Children will stand on this part. It is a cross member low between the front legs of a child's chair, and it also keeps the legs from spreading or racking when the chair is dragged. The legs are round, 34 mm across, and 246 mm apart between their nearest surfaces. Facing sockets in them, 15 mm across (up to 15.11 mm) and 21 mm deep, share one level axis.

Allow for 300 N straight down in the middle of the span. The member must set the distance between the legs when they are pressed together. It is used indoors in heated rooms. Each chair has two, so we need 4,000 a year.

A round bar suits feet and needs no alignment at assembly, so I use 17 mm beech dowel, sawn to length. If the ends turn freely, 300 N gives 300 × 246 / 4 = 18.5 N m in the middle. On 482 mm³ that is 38 MPa, about a third of what beech bears.

A tenon is turned on each end, 14.95 mm across and 20 mm long. The step down from 17 mm leaves a shoulder of about 1 mm all round, which stops against the leg and sets the 246 mm. The socket is 1 mm deeper than the tenon, so glue at its bottom can't hold the shoulder off. If the ends are rigid instead, each tenon root takes 9.2 N m on 328 mm³, or 28 MPa. A 1 mm chamfer leads the tenon into its socket.

The part in CadQuery (millimetres):

```python
"""Front stretcher."""

import cadquery as cq

LEG_D = 34
FRONT_PITCH = 280  # between the front legs' axes
SOCKET_D = 15
TENON_D = SOCKET_D - 0.05  # play for the glue
TENON_L = 20
TENON_CHAMFER = 1  # leads each tenon into its socket
STRETCHER_D = 17
FRONT_SPAN = FRONT_PITCH - LEG_D  # from shoulder to shoulder


def tenoned_core(span):
    """Both round tenons of the stretcher, along x."""
    return (
        cq.Workplane("YZ")
        .circle(TENON_D / 2)
        .extrude(span / 2 + TENON_L, both=True)
        .edges("%CIRCLE")
        .chamfer(TENON_CHAMFER)
    )


span = FRONT_SPAN

result = (
    cq.Workplane("YZ")
    .circle(STRETCHER_D / 2)
    .extrude(span / 2, both=True)
    .union(tenoned_core(span))
)
```
